A coloured visor finishes the face of a robot's camera head and is cemented into a recess across its two ABS half-shells. From the head's tilt axis, in mm, with x forward, z up and y from the middle, the recess has a roof at z 42 in the middle, rising to 43.7 at y ±17, a back wall between about x 14 and 19, and a floor that falls forward at about 45° to z 22.4 at x 28.4. The lens, 13.6 across, comes through at z 33 with its front at x 30 and must keep a clear view; the robot is used indoors, and 1,000 visors are wanted a year.

The visor carries no load, so it can be a thin skin: 1.4 to 1.6 mm of ABS, moulded in its own colour, which saves painting. Only the rear tip of each side is thinner, down to 1.1 mm. It has a front face and two sides. The top and bottom stay open, because the recess's roof and floor close them, and the edges there give the cement its seat.

The sides splay outward toward the back by about 20°. The visor therefore draws straight off its core and needs no slide.

Its face has a ridge down the middle at x 28.2. That leaves the lens 1.8 mm proud, so the visor stays out of its view. The lens hole is 14.4 mm, a clearance of 0.4 mm all round. A 13.8 mm hole, with 0.1 mm all round, would be too small: the lens's 12 mm barrel has 0.15 mm of play all round in the shells' 12.3 mm hole, so the lens could bear on the visor and push it aside while the cement sets. The 0.4 mm takes up that play and leaves 0.25 mm for moulding and placing.

From the ridge the face falls back more steeply at the brow than at the chin: about 10 mm against 2.5 mm over 20 mm of width. That twist is styling.

The model, in build123d:

```python
"""Visor."""

import functools
import math
from build123d import *

LENS_Z = 33
LENS_D = 13.6
RECESS_FACETS = [  # the recess that takes the visor
    ((20, 0, 42), (29, 0, 42), (19.5, 17, 43.7)),
    ((19.2, 0, 43.7), (18.8, 17, 43.7), (14, 17.5, 33)),
    ((28.4, 0, 22.4), (27, 14.7, 20.8), (14, 17.5, 33)),
]
VISOR_RIDGE, VISOR_HALF, VISOR_WALL = 28.2, 16.7, 1.6
VISOR_ROWS = [(20, 1.7), (45, 11.2)]  # height, and how far the face has fallen back 20 from the ridge
VISOR_SIDE = ((20.4, 15, 43.5), (26.5, 12.8, 22.6), (15.5, 16.8, 33))
cached = functools.cache


def outline(corners):
    """A face through corners (x, y) or (x, y, radius)."""
    points = [c[:2] for c in corners]
    area = sum(a[0] * b[1] - b[0] * a[1] for a, b in zip(points, points[1:] + points[:1]))
    with BuildSketch() as face:
        Polygon(*(points if area > 0 else points[::-1]), align=None)
        for x, y, radius in (c for c in corners if len(c) == 3):
            fillet(face.vertices().sort_by_distance((x, y, 0))[0], radius)
    return face.sketch


def both_sides(half):
    """The corners of an outline that is symmetric about the x axis, from those of its left half."""
    return half + [(c[0], -c[1], *c[2:]) for c in reversed(half) if c[1]]


def block(x, y, z):
    """A box between the pairs of limits."""
    return Solid.make_box(x[1] - x[0], y[1] - y[0], z[1] - z[0], Plane((x[0], y[0], z[0])))


def peg(start, way, diameter, length, draft=0):
    """A cylinder from start along way; with draft it narrows toward its end."""
    plane, end = Plane(start, z_dir=way), diameter / 2 - length * math.tan(math.radians(draft))
    return Solid.make_cone(diameter / 2, end, length, plane) if draft else Solid.make_cylinder(diameter / 2, length, plane)


def faceted(facets, inside, inset=0, y=(0, 30)):
    """The convex solid that the facets shut in round the point inside, with each facet set in by inset."""
    solid = block((-30, 40), y, (0, 70))
    for a, b, c in facets:
        normal = (Vector(b) - Vector(a)).cross(Vector(c) - Vector(a)).normalized()
        normal *= math.copysign(1, normal.dot(Vector(a) - Vector(inside)))
        solid = solid.split(Plane(Vector(a) - normal * inset, z_dir=normal), Keep.BOTTOM)
    return solid


def paired(facets):
    return facets + [tuple((x, -y, z) for x, y, z in facet) for facet in facets]


HEAD_MIDDLE = (5, 5, 30)
RECESS_MIDDLE = (27, 5, 33)


def visor_body(inset=0):
    """All that lies behind the visor's face, which twists from a sharp brow to a blunt chin, and between its sides."""
    ridge = VISOR_RIDGE - inset
    sections = [Plane.XY.offset(z) * outline(both_sides([(ridge, 0), (ridge - back, 20), (5, 20)])) for z, back in VISOR_ROWS]
    return loft(sections, ruled=True, mode=Mode.PRIVATE) & faceted(paired([VISOR_SIDE]), HEAD_MIDDLE, inset, (-VISOR_HALF, VISOR_HALF))


def recess():
    half = faceted(RECESS_FACETS, RECESS_MIDDLE)
    return half + half.mirror(Plane.XZ)


@cached
def make_visor():
    with BuildPart() as visor:
        add(visor_body() & recess())
        add(visor_body(VISOR_WALL), mode=Mode.SUBTRACT)
        add(peg((20, 0, LENS_Z), (1, 0, 0), LENS_D + 0.8, 10), mode=Mode.SUBTRACT)  # clears the lens, which has 0.15 of play all round in the shells
    return visor.part


result = make_visor()
```
